This is the rear skin of a delivery robot's base. Datum: robot's middle on the floor; x across, y outward.

- Skin line: y 245 at x 0, crowned to a radius of 1,800 mm; x ±210 at y 0, crowned to 4,000 mm; 74 mm corners. Side skirts begin at y 140, the cover above at z 211.
- Fixed shoulder screws (shoulder 7 mm across and 2.2 mm long, heads down): under the deck at x ±100, y 218, z 190; under the bottom plate at x 0, y 222, z 36. Sideways M4 nuts: x ±199.5, y 132, z 204.
- Stop switch at z 157: 22 mm barrel; 30 mm head, 39 mm above its panel, 5 mm stroke. A palm must press it fully; at most 10 mm may stand out.
- Lights: z 159 to 173, x 78 to 198 on both sides. Holders take 2.9 mm tapping screws at x ±120, y 225.5, z 150 and 182.
- Two 10 mm sonar transducers, 26 mm apart, z 195.
- Shoes hit it; the robot crosses 20 mm sills.
- 4,000 yearly.

Shoes will hit this skin, so it is PC-ABS, which is tougher than plain ABS, with a 3 mm wall. Light windows, sonar holes, screw bosses and stop cup all face along y. One mould opening forms them at 4,000 a year.

The stop switch stands in a cup 33 mm deep, so its head stands out 39 − 33 = 6 mm. That is 1 mm more than its stroke, so a flat palm presses it home. The cup narrows from 46 to about 40 mm, which leaves 5 mm round the head.

Three forked tabs slide inward onto the shoulder screws, which stay in the chassis. Two ears then take the sideways M4 screws and keep the skirt from sliding off. Their holes lie across the mould's draw, so they are drilled.

The lower edge is 30 mm above the floor, 10 mm clear of a sill, and the wall draws in 7 mm towards it. A 34 × 6 mm slot lies low on one corner.

CAD program (build123d, mm):

```python
"""Door skirt."""

import math
from functools import cache
from build123d import *

WIDTH = 420
LENGTH = 490
SIDE_R, END_R, CORNER_R = 4000, 1800, 74
WALL, SEAM = 3, 0.6  # all mouldings; gap between two of them
RIB, RIB_DRAFT = 1.6, 0.6
INSIDE_R = WALL / 2  # where two walls meet
TAB_W, TAB_T, TAB_NOSE, TAB_HOLE = 18, 2, 8, 7.5  # fixing tabs inside the shells
CLEAR = {3: 3.4, 4: 4.5, 5: 5.5, 6: 6.6, 8: 9}  # ISO 273 clearance holes
PILOT = {2.9: 2.3, 4.2: 3.3}  # cored holes for tapping screws
SKIRT_Z0, SKIRT_KNEE, SKIRT_Z1 = 30, 150, 210
SKIRT_TUCK, SKIRT_SPLIT = 7, 140
SKIRT_TAB, FOOT_TAB_Y = (100, 218), 222
SKIRT_EAR, SKIRT_EAR_H, SKIRT_EAR_NOSE = (199.5, 132), 10.5, 7  # an end skirt is screwed on behind the side skirts
SKIRT_NOTCH = (7, 22)  # at the foot of the door skirt's seams
VENT, VENT_AT = (34, 6), (148, 41)  # slot low on the door skirt's right corner
LIGHT_Z, LIGHT_H, LIGHT_X0, LIGHT_X1, LIGHT_SLANT = 166, 14, 78, 198, 11
LIGHT_LAND_Y = 198  # at a window's outer end the wall stops in a land 1.2 wide
STRIP_INSET = 13
HOLDER_SCREW = (120, 225.5)
HOLDER_HOLES = 32
STOP_Z, STOP_CUP_D, STOP_CUP_DEPTH, STOP_HOLE = 157, 46, 33, 22.3  # IEC 60947-5-1 panel hole
SONAR_D = 10
SONAR_PITCH = 26
REAR_SONAR_Z = 195
PLATE_Z = 36
DECK_Z = 190
DECK_T = 5
DECK_TOP = DECK_Z + DECK_T
BRACKET_W = 16
BRACKET_HOLE = 9
X, Y, Z = Vector(1, 0, 0), Vector(0, 1, 0), Vector(0, 0, 1)
SIDES = (1, -1)
FAR = 1200
CUT, KEEP = Mode.SUBTRACT, Mode.INTERSECT
ON_BASE = (Align.CENTER, Align.CENTER, Align.MIN)


def tan(degrees):
    return math.tan(math.radians(degrees))


def facing(point, way, across=None):
    """The place whose z axis points along way."""
    return Location(Plane(point, x_dir=across, z_dir=way))


def block(xs, ys, zs, mode=Mode.ADD):
    """A box between two values on each axis; None runs right through."""
    spans = [span or (-FAR, FAR) for span in (xs, ys, zs)]
    with Locations(tuple(sum(span) / 2 for span in spans)):
        Box(*(abs(b - a) for a, b in spans), mode=mode)


def rounds(points, way, d, length, draft=0, mode=Mode.ADD):
    """Bosses, pins or holes that start at the points with diameter d, and widen along way by the draft."""
    with Locations(*[facing(point, way) for point in points]):
        if draft:
            Cone(d / 2, d / 2 + length * tan(draft), length, align=ON_BASE, mode=mode)
        else:
            Cylinder(d / 2, length, align=ON_BASE, mode=mode)


def outline(corners, r=0):
    """A polygon whose corners are rounded by r, or by their own third number."""
    with BuildSketch() as shape:
        points = [corner[:2] for corner in corners]
        clockwise = sum((b[0] - a[0]) * (b[1] + a[1]) for a, b in zip(points, points[1:] + points[:1])) > 0
        Polygon(*(points[::-1] if clockwise else points), align=None)
        for corner in corners:
            if radius := (corner[2] if len(corner) > 2 else r):
                fillet(shape.vertices().sort_by_distance((*corner[:2], 0))[0], radius)
    return shape.sketch


def through(plane, sketch, mode=CUT):
    """Runs a sketch right through the open part."""
    extrude(plane * sketch, FAR, dir=plane.z_dir, both=True, mode=mode)


def blend(form, points, r):
    """Rounds the edges of the open part that pass nearest to the points."""
    fillet([form.edges().sort_by_distance(point)[0] for point in points], r)


def ribs(tips, way, along, length, depth, t=RIB):
    """Drafted ribs whose free edges lie at the tips, and which grow along way into a wall."""
    for tip in tips:
        with BuildSketch(Plane(tip, x_dir=along, z_dir=way)) as edge:
            Rectangle(length, t)
        extrude(edge.sketch, depth, taper=-RIB_DRAFT)


@cache
def tab(up, nose=TAB_NOSE):
    """A fixing tab that reaches along +y to a shell's wall. Its seat is z = 0, its screw or peg the z axis."""
    knee, reach = 4, 30
    with BuildPart() as lug:
        for y in (-nose, knee, reach):
            more, lift = (y + nose) * tan(1), max(knee - y, 0) * tan(RIB_DRAFT)
            with BuildSketch(Plane.XZ.offset(-y)):
                with Locations((0, up * (TAB_T + more + lift) / 2)):
                    Rectangle(TAB_W + 2 * more, TAB_T + more - lift)
        loft(ruled=True)
    return lug.part


@cache
def forked_tab():
    """Slides under the head of a shoulder screw that stays in the chassis."""
    half = TAB_HOLE / 2
    edge = [(half, 0), (half + 0.1, 3 - TAB_NOSE), (half + 2, -1 - TAB_NOSE)]
    with BuildPart() as fork:
        add(tab(-1))
        through(Plane.XY, outline(edge + [(-x, y) for x, y in edge[::-1]]))
        rounds([(0, 0, 0)], -Z, TAB_HOLE, WALL, mode=CUT)
    return fork.part


SIDE_CENTRE, END_CENTRE = Vector(WIDTH / 2 - SIDE_R, 0), Vector(0, LENGTH / 2 - END_R)


def corner_centre():
    """Centre of the corner arc that is tangent to the crowns of side and end."""
    a, b, between = SIDE_R - CORNER_R, END_R - CORNER_R, END_CENTRE - SIDE_CENTRE
    along = (a * a - b * b + between.length**2) / (2 * between.length)
    return SIDE_CENTRE + between.normalized() * along + Z.cross(between.normalized()) * math.sqrt(a * a - along * along)


CORNER = corner_centre()


@cache
def plan(inset):
    r = CORNER_R - inset
    side, end = (CORNER + (CORNER - centre).normalized() * r for centre in (SIDE_CENTRE, END_CENTRE))
    tip = CORNER + (X + Y).normalized() * r
    with BuildSketch() as shape:
        with BuildLine():
            for s in SIDES:
                ThreePointArc((s * side.X, -side.Y), (s * (WIDTH / 2 - inset), 0), (s * side.X, side.Y))
                ThreePointArc((-end.X, s * end.Y), (0, s * (LENGTH / 2 - inset)), (end.X, s * end.Y))
                for t in SIDES:
                    ThreePointArc(*[(s * point.X, t * point.Y) for point in (side, tip, end)])
        make_face()
    return shape.sketch


@cache
def hull(*rows):
    """The plan lofted through rows of (height, inset)."""
    with BuildPart() as form:
        for z, inset in rows:
            with BuildSketch(Plane.XY.offset(z)):
                add(plan(inset))
        loft(ruled=True)
    return form.part


@cache
def skirt_form(depth):
    with BuildPart() as form:
        for z in (SKIRT_Z0 - 10, (SKIRT_Z0 - 10 + SKIRT_KNEE) / 2, SKIRT_KNEE):  # it curves in toward the floor
            with BuildSketch(Plane.XY.offset(z)):
                add(plan(depth + SKIRT_TUCK * ((SKIRT_KNEE - z) / (SKIRT_KNEE - SKIRT_Z0)) ** 2))
        loft()
        add(hull((SKIRT_KNEE, depth), (SKIRT_Z1 + 10, depth)))
    return form.part


@cache
def door_skirt_form(depth):
    floor, floor_d = Vector(0, LENGTH / 2 - STOP_CUP_DEPTH - depth, STOP_Z), STOP_CUP_D - 2 * STOP_CUP_DEPTH * tan(5)
    with BuildPart() as form:
        add(skirt_form(depth))
        rounds([floor], Y, floor_d + 1.6 * depth, 2 * STOP_CUP_DEPTH, 5, CUT)
        blend(form, [floor - Z * floor_d / 2], INSIDE_R + depth)
        if depth == WALL:
            blend(form, [floor + Y * STOP_CUP_DEPTH + way * STOP_CUP_D / 2 for way in (X, -X, -Z)], INSIDE_R)
    return form.part


def light_window(grow, side=1):
    """A corner light's window, seen from ahead."""
    z0, z1 = LIGHT_Z - LIGHT_H / 2 - grow, LIGHT_Z + LIGHT_H / 2 + grow
    x0, x1, slant = LIGHT_X0 - 2 * grow, LIGHT_X1 + min(grow, 1), LIGHT_SLANT * (z1 - z0) / LIGHT_H
    return outline([(side * x0, z0), (side * x1, z0), (side * x1, z1), (side * (x0 + slant), z1)], max(1.5 + grow, 0.5))


def light_screws(side):
    return [(side * HOLDER_SCREW[0], HOLDER_SCREW[1], LIGHT_Z + s * HOLDER_HOLES / 2) for s in SIDES]


DECK_TABS, FOOT_TAB = [(s * SKIRT_TAB[0], SKIRT_TAB[1], DECK_Z) for s in SIDES], (0, FOOT_TAB_Y, PLATE_Z)
EAR_SEATS = [(Vector(s * SKIRT_EAR[0], SKIRT_EAR[1], DECK_TOP + BRACKET_HOLE), X * s) for s in SIDES]


@cache
def end_of_base():
    """All that lies beyond the side skirts' seams."""
    with BuildPart() as form:
        block(None, (SKIRT_SPLIT + SEAM / 2, FAR), (SKIRT_Z0, SKIRT_Z1))
    return form.part


def end_skirt(form, tabs, drilled):
    """What both end skirts share: the wall, two light windows, bosses for the strip holders, forked tabs and two ears."""
    bosses = light_screws(1) + light_screws(-1)
    with BuildPart() as skirt:
        rounds(bosses, Y, 6, 20, 1)
        rounds(bosses, Y, PILOT[2.9], 12.5, -0.5, CUT)
        through(Plane.XY, plan(STRIP_INSET))
        with Locations(*tabs):
            add(forked_tab())
        ribs([seat + out * (RIB / 2 + BRACKET_W * tan(RIB_DRAFT)) - Y * SKIRT_EAR_NOSE for seat, out in EAR_SEATS], Y, Z, SKIRT_EAR_H, CORNER_R)
        add(skirt_form(WALL - 1), mode=KEEP)
        add((form(0) - form(WALL)) & end_of_base())
        for side in SIDES:
            through(Plane.XZ, light_window(0, side))
            extrude(Plane.XZ.offset(-LIGHT_LAND_Y) * Pos(side * WALL / 2, 0) * light_window(0, side), LENGTH, dir=Y, mode=CUT)
        for seat, out in EAR_SEATS if drilled else []:
            rounds([seat], out, CLEAR[4], WALL, mode=CUT)
    return skirt.part


drilled = True

with BuildPart() as skirt:
    add(end_skirt(door_skirt_form, [*DECK_TABS, FOOT_TAB], drilled))
    rounds([(0, SKIRT_SPLIT, STOP_Z)], Y, STOP_HOLE, LENGTH, mode=CUT)
    rounds([(s * SONAR_PITCH / 2, SKIRT_SPLIT, REAR_SONAR_Z) for s in SIDES], Y, SONAR_D, LENGTH, mode=CUT)
    block(None, (0, SKIRT_SPLIT + SKIRT_NOTCH[0]), (0, SKIRT_Z0 + SKIRT_NOTCH[1]), CUT)
    with BuildSketch(Plane.XZ):
        with Locations((-VENT_AT[0], VENT_AT[1])):
            SlotOverall(*VENT)
    extrude(amount=-LENGTH, mode=CUT)

result = skirt.part
```
